On the head of a telescopic mast, a pair of these parts carries a hose roller and a recovery chain hoist between them.

Positions are x from the mast's axis and height above its steel top plate, which reaches to x = ±299 mm and to which the parts may be welded:
- Roller pin: 40 mm, ground to 39.95, at x = 302, height 140. The roller is 268 mm in diameter.
- Chain hoist: two M20 bolts a side, at x = -160 and x = 60, height 215. Its motor reaches out over the plate from height 272.
- The chain pulls down at x = -152. The more heavily loaded part of the pair takes 85 kN.
- Hoses and cables must pass through, from a valve block on the axis: within 45 mm either side, heights 105 to 125.
- Four a year.

Everything here lies in one vertical plane, so a single laser-cut plate can join it all. S355 at 15 mm is welded along the top plate from x = -275 to 292, 567 mm of seam.

- **Hoist end:** the chain hangs almost under the left bolt, which gets 85 x 212 / 220 = 82 kN. On its hole that is 82,000 / (20 x 15) = 273 MPa, acceptable for a recovery load. The plate rises to 265 mm, 50 mm above the bolts and 7 mm short of the hoist's motor.
- **Roller end:** the pin lies just beyond the top plate's edge, so the outline leans out to x = 347 and rounds the 40 mm hole with 40 mm corners. The pin has only 0.05 mm of play, which a laser can't hold in 15 mm plate: cut the hole at 38 mm, bore it to 40, and weld the pair with the pin through both.
- **Window:** 130 x 70 mm, from 80 to 150 mm high, with 30 mm corners, as sharp ones would raise the stress. It leaves about 20 mm round the lines. A hose that sways further would rub on the laser's square edge, so the window's edges are rounded by 2 mm on both faces, before the plate is welded on.

CAD program (OpenSCAD, mm):

```openscad
// Head cheek, drawn flat: X from the mast's axis, Y up from the top plate. The valve block's hoses and cable pass its window.

$fn = 96;
eps = 0.01;

CLEAR_20 = 22;
PIN_D = 40;
HOSE_D = 16;
HOSE_X = 174;
HEAD_CHEEK_H = 265;
CHAIN_HOIST_BOLTS = [for (x = [-160, 60]) [x, 215]];
HOSE_ROLLER_D = 240;
HOSE_ROLLER_AT = [HOSE_X + (HOSE_ROLLER_D + HOSE_D) / 2, 140];
FORK_T = 15;
WINDOW_X = [-65, 65];
WINDOW_Y = [80, 150];
WINDOW_R = 30;
WINDOW_EDGE_R = 2;  // a swaying hose would rub on the laser's square edge

x = HOSE_ROLLER_AT[0];
z = HOSE_ROLLER_AT[1];

// (x, y, corner radius), anticlockwise
shape = [
    [-275, 0, 0],
    [x - 10, 0, 0],
    [x + 45, z - 45, 40],
    [x + 45, z + 45, 40],
    [150, z + 45, 20],
    [130, HEAD_CHEEK_H, 15],
    [-205, HEAD_CHEEK_H, 15]
];

function xy(p) = [p[0], p[1]];
function unit(v) = v / norm(v);

// The arc that rounds corner p between its neighbours a and b
function corner_arc(a, p, b, r) =
    let (
        u = unit(a - p),
        v = unit(b - p),
        half = acos(u * v) / 2,
        centre = p + unit(u + v) * r / sin(half),
        start = p + u * r / tan(half) - centre,
        from = atan2(start[1], start[0]),
        sweep = (180 - 2 * half) * (cross(u, v) < 0 ? 1 : -1),
        steps = ceil(abs(sweep) / 360 * $fn)
    )
    [for (i = [0 : steps]) centre + r * [cos(from + sweep * i / steps), sin(from + sweep * i / steps)]];

// A polygon through (x, y, corner radius), anticlockwise
module outline(points) {
    n = len(points);
    polygon([
        for (i = [0 : n - 1])
            let (p = points[i])
            each p[2] == 0
                ? [xy(p)]
                : corner_arc(xy(points[(i + n - 1) % n]), xy(p), xy(points[(i + 1) % n]), p[2])
    ]);
}

// The window's opening, flaring out over the rounded edges of both faces
module window() {
    flare_r = WINDOW_R + WINDOW_EDGE_R;
    flare_z = FORK_T / 2 - WINDOW_EDGE_R;
    step = 7.5;

    // (corner radius, height), from below the plate to above it
    levels = [
        [flare_r, -FORK_T / 2 - eps],
        for (a = [90 : -step : 0])
            [flare_r - WINDOW_EDGE_R * cos(a), -flare_z - WINDOW_EDGE_R * sin(a)],
        for (a = [0 : step : 90])
            [flare_r - WINDOW_EDGE_R * cos(a), flare_z + WINDOW_EDGE_R * sin(a)],
        [flare_r, FORK_T / 2 + eps]
    ];

    for (i = [0 : len(levels) - 2])
        hull()
            for (cx = [WINDOW_X[0] + WINDOW_R, WINDOW_X[1] - WINDOW_R],
                 cy = [WINDOW_Y[0] + WINDOW_R, WINDOW_Y[1] - WINDOW_R])
                translate([cx, cy, 0])
                    rotate_extrude()
                        polygon([
                            [0, levels[i][1]],
                            levels[i],
                            levels[i + 1],
                            [0, levels[i + 1][1]]
                        ]);
}

difference() {
    linear_extrude(height = FORK_T, center = true)
        difference() {
            outline(shape);
            translate(HOSE_ROLLER_AT)
                circle(d = PIN_D);
            for (p = CHAIN_HOIST_BOLTS)
                translate(p)
                    circle(d = CLEAR_20);
        }
    window();
}
```
